A small gear motor opens each door of a delivery robot, and a bracket must hang it under the door's shaft. Put the shaft's axis at x 0, y 0, with heights from the compartment's floor. An upright post, 16 mm square, has its rear face at x -40 and its lower end at height 42. It offers M5 threads in that face at heights 52 and 64, and other parts cover the face from height 74 up. The motor's mounting face points upward at height 33. It has M3 threads at x -25 and 8, y ±9, and a 10 mm boss round its shaft. A 16 mm clutch hub starts at height 38. The clutch slips at 1.3 N m, the gearbox bears 2 N m, and the coupling above takes up 1 mm of offset. The yearly need is 12,000.

The bracket only has to hold the motor square and take its torque, so one bend is enough. An upright leg lies on the post's rear face, and a plate carries the motor from above.

I cut it from 4 mm S355 and zinc plate it. The leg is 17 mm wide, about as wide as the post. Twisted by 2 N m it sees about 2,000 / (0.285 × 17 × 4²) = 26 MPa, far below yield, and its stiffness keeps the shaft within what the coupling allows.

Four millimetres is also the most that fits, as the plate's top is then at height 37, 1 mm under the clutch hub. The plate widens to 28 mm because the motor's screws are 18 mm apart. An 11 mm hole clears the boss. The leg ends at height 72, just short of the parts above.

CAD program (build123d, mm):

```python
"""Motor bracket."""

import math
from build123d import *

SHEET_T = 2
HINGE_T = 4
FRAME_FRONT = 30
HINGE_X = 70
MOTOR_FACE = 33
LUG_W = 17
BRACKET_SCREWS = (52, 64)
GEAR_MOTOR_HOLES = [(x, y) for x in (-25, 8) for y in (-9, 9)]
X, Y, Z = Vector(1, 0, 0), Vector(0, 1, 0), Vector(0, 0, 1)
FAR = 400


def tangent(angle):
    return math.tan(math.radians(angle))


def outline(*runs):
    """A face from runs of points, joined by straight lines; a run of three or more is a spline."""
    with BuildSketch(mode=Mode.PRIVATE) as sketch:
        with BuildLine():
            for run, following in zip(runs, runs[1:] + runs[:1]):
                if len(run) > 1:
                    (Spline if len(run) > 2 else Line)(*run)
                if math.dist(run[-1], following[0]) > 1e-6:
                    Line(run[-1], following[0])
        make_face()
    return sketch.sketch.face()


def rounded(points, radius):
    """A polygon with rounded corners."""
    with BuildSketch(mode=Mode.PRIVATE) as sketch:
        add(outline(*[[p] for p in points]))
        fillet(sketch.vertices(), radius)
    return sketch.sketch.face()


def across(face, y0=-FAR, y1=FAR):
    """A side view (x, z), extruded across the robot."""
    return Solid.extrude(Plane.XZ.offset(-y0) * face, Y * (y1 - y0))


def pin(at, way, d, length, draft=0.0):
    """A round pin from at along way, d across at its start; it grows by its draft."""
    plane = Plane(Vector(at), z_dir=way)
    return Solid.make_cone(d / 2, d / 2 + length * tangent(draft), length, plane) if draft else Solid.make_cylinder(d / 2, length, plane)


def strip(points, t=SHEET_T, layer=0):
    """The section of a bent strip: points run along one face, and the metal lies on their left. With layer, what lies so thick on its far face."""
    ways = [(Vector(b) - Vector(a)).normalized() for a, b in zip(points, points[1:])]
    pairs = list(zip(ways[:1] + ways, ways + ways[-1:]))
    depths = (t, t + layer) if layer else (0, t)
    faces = [[tuple(Vector(p) + Z.cross(a + b) * (depth / (1 + a.dot(b))))[:2] for p, (a, b) in zip(points, pairs)] for depth in depths]
    left_turns = [a.cross(b).Z > 0 for a, b in pairs[1:-1]]
    with BuildSketch(mode=Mode.PRIVATE) as sketch:
        add(outline(*[[p] for p in faces[0] + faces[1][::-1]]))
        for face, depth in zip(faces, depths):
            for corner, left in zip(face[1:], left_turns):
                fillet(sketch.vertices().sort_by_distance(corner)[0], 2 * t - depth if left else t + depth)
    return sketch.sketch.face()


def upright(face, z0, z1):
    """A plan (x, y), extruded upward."""
    return Solid.extrude(Pos(0, 0, z0) * face, Z * (z1 - z0))


def window(a0, a1, b0, b1, radius=8):
    return rounded([(a0, b0), (a1, b0), (a1, b1), (a0, b1)], radius)


def holes(d, points, way=Z, reach=4.5):
    """Holes through a wall of the part that is being built. A hole of a whole thread size is tapped."""
    add([pin(Vector(p) - Vector(way) * reach, way, d, 2 * reach) for p in points], mode=Mode.SUBTRACT)


def at_height(points, z):
    return [(x, y, z) for x, y in points]


POST_X = FRAME_FRONT - HINGE_X
BRACKET_X = POST_X - HINGE_T

with BuildPart() as bracket:
    add(across(strip([(BRACKET_X, BRACKET_SCREWS[1] + 8), (BRACKET_X, MOTOR_FACE), (14, MOTOR_FACE)], HINGE_T), -LUG_W / 2, LUG_W / 2))
    add(upright(window(BRACKET_X + 2 * HINGE_T + 1, 15, -14, 14, 3), MOTOR_FACE, MOTOR_FACE + HINGE_T))
    holes(11, [(0, 0, MOTOR_FACE)])
    holes(3.4, at_height(GEAR_MOTOR_HOLES, MOTOR_FACE))
    holes(5.5, [(BRACKET_X, 0, z) for z in BRACKET_SCREWS], X)

result = bracket.part
```
